Near the slow end of a printer's glue-feed train, this part takes the turn from a 12-tooth gear and passes it on to a 20-tooth gear, slowing it 5:3 at each of the two meshes. Both neighbours are module 1, 20°, with their axes 16 mm from this part's axis, on opposite sides; everything must fit in the 8.2 mm between a beam and a wall, with the gears' mid-plane 3.9 mm from the beam. The driver is 7.6 mm wide, while the driven gear has teeth only from 0.3 to 3.8 mm on the wall side of the mid-plane and a hub of 4.5 mm radius on the beam side. The axle is a metal cross, 4.78 mm across with 1.8 mm webs, and the torque reaches 0.25 N·m if friction takes nothing; one is made a year.

Two 5:3 meshes at 16 mm centres call for 20 teeth on the input side and 12 on the output side. Two separate gears side by side would take two brick units, and there is only one. So both are cut into one gear 7.6 mm wide.

The 20 is 3.5 mm wide and lies on the beam side. The 12 works on the wall side, where the driven gear has its teeth. The two 20s overlap when seen along the axis, and pass with 0.6 mm between their faces. The 20's tips, at 10.85 mm radius, clear the neighbour's 4.5 mm hub by 0.65 mm.

Torque passes from one set of teeth to the other inside the piece and needn't go through the axle. At 0.25 N·m the 12 pushes with 0.25 / 0.006 = 42 N. Its teeth are only 1.27 mm thick at the root, and a load at the tip of one acts 1.84 mm above that. Over the 3.5 mm in mesh this makes 6 × 42 × 1.84 / (3.5 × 1.27²) = 82 MPa (Lewis), and sintered PA12 bears about 48. Friction doesn't save it: the whole train, run dry, passes on 62% at best, so about 70% gets as far as this gear, which still makes 57 MPa. In PA12 the gear therefore misses the 0.25 N·m, and a tooth can break when the feed jams. It must be sintered in stainless steel 316L instead, to the same shape; that bears over 200 MPa. The train must stay dry all the same; oil would let more of the torque through.

No tool is worth making for one gear, so it is sintered flat, for now in PA12. The cross hole is 0.3 mm loose and glued to the axle.

The part in CadQuery (millimetres):

```python
"""Step gear. A 20 and a 12 in the width of one gear."""

import math
import cadquery as cq

PITCH = 8.0  # stud to stud
PLAY = 0.1  # on each side of an element
PRINT_PLAY = 0.3  # across the cross hole, where glue fills it; also from the mid-plane to the 20's inner face, where it stays open
UNIT = PITCH - 2 * PLAY  # width of a beam, bush or link
AXLE_D = 4.78
AXLE_WEB = 1.8
PRESSURE, ADDENDUM, DEDENDUM, TOOTH = 20, 0.85, 1.15, 1.4
GEAR_W = 7.6


def cross(web, across):
    """A bar with the section of an axle."""
    plane = cq.Workplane("XY", origin=(0, 0, -UNIT))
    bars = plane.rect(2 * across, web).extrude(2 * UNIT).union(plane.rect(web, 2 * across).extrude(2 * UNIT))
    return plane.circle(across / 2).extrude(2 * UNIT).intersect(bars)


def toothed(teeth, z):
    """The outline of a spur gear at height z, with one tooth on +x."""
    pitch, angle = teeth / 2, math.radians(PRESSURE)
    base, root, tip = pitch * math.cos(angle), pitch - DEDENDUM, pitch + ADDENDUM
    start = max(base, root)
    middle = (start + tip) / 2

    def flank(r, turn, side):
        roll = math.acos(min(base / r, 1))
        half = TOOTH / teeth + math.tan(angle) - angle - math.tan(roll) + roll
        return r * math.cos(turn + side * half), r * math.sin(turn + side * half)

    outline = cq.Workplane("XY", origin=(0, 0, z)).moveTo(*flank(root, 0, -1))
    for k in range(teeth):
        turn = 2 * math.pi * k / teeth
        if k > 0:
            outline = outline.lineTo(*flank(root, turn, -1))
        if start > root:
            outline = outline.lineTo(*flank(start, turn, -1))
        outline = (
            outline.threePointArc(flank(middle, turn, -1), flank(tip, turn, -1))
            .lineTo(*flank(tip, turn, 1))
            .threePointArc(flank(middle, turn, 1), flank(start, turn, 1))
        )
        if start > root:
            outline = outline.lineTo(*flank(root, turn, 1))
    return outline.close()


def loose_cross():
    return cross(AXLE_WEB + PRINT_PLAY, AXLE_D + PRINT_PLAY)


wheel = (
    toothed(20, PRINT_PLAY)
    .extrude(GEAR_W / 2 - PRINT_PLAY)
    .union(toothed(12, -GEAR_W / 2).extrude(GEAR_W))
    .cut(loose_cross())
)

result = wheel
```
